A warehouse lifting vehicle guides its lift on four upright posts. This part stiffens the floor plate under the two left ones and keeps them in place.

Datum: the lift's axis, x to the right, y forward, z = 0 on the floor plate's top.
- Floor plate below: steel, 12.7 mm thick.
- Upright ribs face the part at y = -115 and y = 185.
- A cable duct ends at x = -145.5 and runs from y = -55 to 145; a wheel opening begins at x = -221 and runs from y = -86 to 86.
- Post feet, 35.97 mm in diameter with 0.8 mm chamfers, at (-168, 66) and (-168, -66), bottoms at z = 4.94. An M8 screw from below draws each down.
- A spring post with a 14 mm neck stands at (-207, -92) on z = 7.94, also on an M8 screw; its spring pulls up with about 1 kN at most.
- Each guide post bears 4.5 kN up or down at the lift's end stops.
- Dry indoor use; 200 a year.

The posts need a stiff floor and exact places. I weld a doubler of S235, 7.94 mm thick to suit the spring post, onto the floor plate. It is 300 mm long, so it reaches both ribs and can be welded to them, and runs from x = -146 to -220, which uses the strip between duct and wheel opening.

The outline is laser-cut. Two holes at x = -183, y = 0 and 125, are for plug welds, to hold down the middle of the pad as well as its edges. They are 16 mm wide, because a plug weld's hole should be at least 8 mm wider than its plate is thick, here 15.94 mm. A 9 mm hole like the screws' would be 7 mm too narrow for the weld to fuse soundly with the floor plate.

The long edges get fillets only beyond the duct and the wheel opening. Alongside these, just 0.5 mm and 1 mm of floor plate are free, so there the edges stay unwelded.

Each foot stands in a 36 H7 seat, 3 mm deep, which leaves 4.94 mm of plate under it. The seats are milled after welding, because the heat would move them. The stop load is light for the seat: 4.5 kN on about 860 mm² is some 5 MPa. What the seat gives is position.

Clearance holes of 9 mm pass the three M8 screws.

CAD program (build123d, mm):

```python
"""Left post pad."""

from build123d import *

CLEAR = {3: 3.4, 4: 4.5, 5: 5.5, 6: 6.6, 8: 9.0}  # ISO 273 medium
SPRING_X = 207
SPRING_Y = -92
FRONT_RIB_Y = 185
REAR_RIB_Y = -115
POSTS = [(sx * 168, sy * 66) for sy in (1, -1) for sx in (1, -1)]
FOOT_D = 36
POST_PAD, POST_PAD_T, PLUG_WELDS, FOOT_SEAT = (146, 220, REAR_RIB_Y), 7.94, (0, 125), 3  # doublers from rib to rib, with a seat for each foot
PLUG_WELD_D = 16  # at least 8 more than the pad's thickness, so that the weld fuses with the floor plate
UP = (0, 0, 1)
HANGING = (Align.CENTER, Align.CENTER, Align.MAX)


def facing(point, way):
    return Location(Plane(point, z_dir=way))


def on(z, points, way=UP):
    return [facing((x, y, z), way) for x, y in points]


def drilled(places, d, deep):
    with Locations(*places):
        Cylinder(d / 2, deep, align=HANGING, mode=Mode.SUBTRACT)


def outline(points, radius=0):
    with BuildSketch() as sketch:
        with BuildLine():
            if radius:
                FilletPolyline(*points, radius=radius, close=True)
            else:
                Polyline(*points, close=True)
        make_face()
    return sketch.sketch


def post_pad_holes(side):
    """The feet's seats and the plug welds of the left or the right pad."""
    return [p for p in POSTS if p[0] * side > 0], [(side * sum(POST_PAD[:2]) / 2, y) for y in PLUG_WELDS]


side = -1

(inner, outer, rear), (feet, plugs) = POST_PAD, post_pad_holes(side)
with BuildPart() as pad:
    extrude(outline([(side * inner, rear), (side * outer, rear), (side * outer, FRONT_RIB_Y), (side * inner, FRONT_RIB_Y)]), amount=POST_PAD_T, dir=UP)
    drilled(on(POST_PAD_T, [*feet, (side * SPRING_X, SPRING_Y)]), CLEAR[8], POST_PAD_T)
    drilled(on(POST_PAD_T, plugs), PLUG_WELD_D, POST_PAD_T)
    drilled(on(POST_PAD_T, feet), FOOT_D, FOOT_SEAT)  # H7, milled after welding

result = pad.part
```
